Along each side wall of a biosafety cabinet, under the shelf of its supply filter, a duct brings suction from behind the rear baffle to a channel at the front. Both openings are 25 x 19 mm, centred 15 mm from the wall and 12.5 mm below the shelf; the channel's face is square to the duct, while the baffle, 415 mm behind it at the openings' centre, is 10° off square, farther away at the bottom. A 4 kg air diffuser hangs from the two ducts with its top 25 mm below the shelf, two filter clamp rods pull up on each duct with 400 N apiece, 65 and 295 mm from the channel, and the downflow must stay free from 77 mm off the wall; yearly need, 800.

Air passage, hanger and beam are wanted in the same narrow corner, and a stock rectangular tube does all three. I choose 304, 30 wide, 25 high and 1.5 mm thick. Its height fills the space between shelf and diffuser, and its 30 mm width stays well outside the downflow.

The 27 x 22 mm bore is larger than the 25 x 19 mm openings, so the tube's walls do not cover them if it is welded slightly out of place.

If the tube alone took both clamp rods between its ends, the greatest moment would be 347 N x 120 mm = 42 N m, or about 38 MPa. The shelf and side wall it is welded to help as well.

The front end is sawn square and the rear at 10° to meet the baffle. The length is 415 mm at the centre, about 2 mm more at the bottom and 2 less at the top. The slant runs only up and down, so the same piece fits left and right. It is passivated after welding.

CAD program (OpenSCAD, mm):

```openscad
// Side duct. Leads suction from behind the baffle to the sash channel, and carries the diffuser.
// Drawn standing on its front end: z runs from the channel back to the baffle, and +Y is down in the cabinet.

$fn = 96;

TUBE_R = 3;
FRONT_Y = -735;
SLOPE = 10;
T = 1.5;
BAFFLE_Y = -130;
SHELF_S = 888;
CHANNEL_N = 45;
DUCT = [30, 25];

// How far behind the front the baffle stands.
function baffle_n(s) = (BAFFLE_Y - FRONT_Y - s * sin(SLOPE)) / cos(SLOPE);

DUCT_S = SHELF_S - T - DUCT[1];
DUCT_MID = DUCT_S + DUCT[1] / 2;
DUCT_LENGTH = baffle_n(DUCT_MID) - CHANNEL_N;

module rounded_rectangle(w, h, r) {
    offset(r = r)
        square([w - 2 * r, h - 2 * r], center = true);
}

// Stock rectangular tube along z.
module tube(w, h, wall, length) {
    linear_extrude(height = length)
        difference() {
            rounded_rectangle(w, h, TUBE_R + 1);
            rounded_rectangle(w - 2 * wall, h - 2 * wall, TUBE_R + 1 - wall);
        }
}

module duct() {
    difference() {
        tube(DUCT[0], DUCT[1], T, DUCT_LENGTH + 10);
        // Sloped end
        translate([0, 0, DUCT_LENGTH])
            rotate([SLOPE, 0, 0])
                translate([-DUCT[0], -DUCT[1], 0])
                    cube([2 * DUCT[0], 2 * DUCT[1], 30]);
    }
}

duct();
```
